Design the body of a 4 inch drive wheel for school robots. A grippy tread will be bonded round it.

Positions are along the axle from the tread's middle.
- Tread: 25.4 mm wide, with an inside diameter of about 83 mm.
- A drive hub lies against the face at −18.3 mm, and a bevel gear against the face at +7 mm. Each has a 28.5 mm pilot entering the bore.
- Six metal sleeves, 6.95 mm across, run between those faces on a 47.6 mm circle, first at 30°. They take the clamping force and pass on the torque.
- Torque: 17 N m for 2 s.
- At the floor: 350 N radially and 385 N sideways, with knocks.
- Low mass matters, since four ride on each robot.
- 600 a year for three years.

Some 1,800 wheels justify a mould, and polycarbonate takes knocks well. The mould parts at the tread's middle, with 0.75° of draft both ways.

Walls are kept to 3.4 mm at most so that they cool evenly: a 3 mm web, a rim of about 3 mm, a 2.4 mm tube and 1.8 mm round the sleeves, which the draft thins to 1.3 mm at the hub's end. The rim is crowned by 0.4 mm, which also lets it leave the mould.

Torque is no problem: 17 N m puts about 120 N on each sleeve. The draft lets a sleeve touch its hole only near the parting; over 3 mm there it bears about 6 MPa, a tenth of what the material stands. Side load is harder. Six ribs, 2.3 mm thick and 18.7 mm deep, run from the tube through the sleeve bosses to the rim. One rib alone, thinned by the draft to 2 mm at its deep edge, would see about 69 MPa, past the 60 to 65 MPa at which the material yields. The wide rim spreads the load to its neighbours, but this needs a test. Fillets of 0.8 mm ease the roots.

CAD program (build123d, mm):

```python
"""Wheel core."""

import math
from build123d import *

LEAD_IN = 0.5


def circle_of(count, diameter, start=0):
    """Points evenly spaced on a circle."""
    angles = [math.radians(start + 360 * k / count) for k in range(count)]
    return [(diameter / 2 * math.cos(a), diameter / 2 * math.sin(a)) for a in angles]


TREAD_W = 25.4
RIM_D, RIM_T, RIM_CROWN, WEB_T, RIB_T = 83, 3, 0.4, 3, 2.3
CORE_FILLET, DRAFT = 0.8, 0.75  # for the mould
CORE_NEAR = -18.3
CORE_FAR = 7
CORE_BORE, CORE_TUBE_D, CORE_BOSS_D, CORE_HOLE_D = 28.575, 33.4, 10.6, 7  # 1-1/8 inch bore, six sleeves on 1-7/8 inch
WHEEL_SCREWS = circle_of(6, 47.6, 30)


def turned(outside, inside=None):
    """The solid between two contours that both run toward +z."""
    inside = inside or [(0, outside[0][1]), (0, outside[-1][1])]
    with BuildPart() as part:
        with BuildSketch(Plane.XZ):
            with BuildLine():
                Polyline(*outside, *reversed(inside), close=True)
            make_face()
        revolve(axis=Axis.Z)
    return part.part


SLOPE = math.tan(math.radians(DRAFT))
RIM_OUTSIDE = [(RIM_D / 2, -TREAD_W / 2), (RIM_D / 2 + RIM_CROWN, 0), (RIM_D / 2, TREAD_W / 2)]


def drafted(radius, near, far, way=1):
    """Contour of a wall that has that radius at the mould's parting, and leans away from it on both sides."""
    return [(radius - way * SLOPE * -near, near), (radius, 0), (radius - way * SLOPE * far, far)]


with BuildPart() as core:
    add(turned(RIM_OUTSIDE, drafted(RIM_D / 2 - RIM_T, -TREAD_W / 2, TREAD_W / 2, -1)))
    Cylinder(RIM_D / 2 - 1, WEB_T)
    add(turned(drafted(CORE_TUBE_D / 2, CORE_NEAR, CORE_FAR)))
    with Locations(*WHEEL_SCREWS):
        add(turned(drafted(CORE_BOSS_D / 2, CORE_NEAR, CORE_FAR)))
    for reach in (LEAD_IN - TREAD_W / 2, CORE_FAR - LEAD_IN):
        with BuildSketch():
            with PolarLocations(CORE_TUBE_D / 2 - 1, len(WHEEL_SCREWS), start_angle=30):
                Rectangle(RIM_D / 2 - CORE_TUBE_D / 2, RIB_T, align=(Align.MIN, Align.CENTER))
        extrude(amount=reach, taper=DRAFT)
    web = core.faces().filter_by(Plane.XY).filter_by_position(Axis.Z, -WEB_T, WEB_T)
    rib_ends = core.faces().filter_by(GeomType.PLANE).edges().filter_by(lambda edge: edge.bounding_box().size.Z > WEB_T)
    fillet(web.edges() + rib_ends, CORE_FILLET)
    add(turned(drafted(CORE_BORE / 2, CORE_NEAR, CORE_FAR, -1)), mode=Mode.SUBTRACT)
    with Locations(*WHEEL_SCREWS):
        add(turned(drafted(CORE_HOLE_D / 2, CORE_NEAR, CORE_FAR, -1)), mode=Mode.SUBTRACT)

result = core.part
```
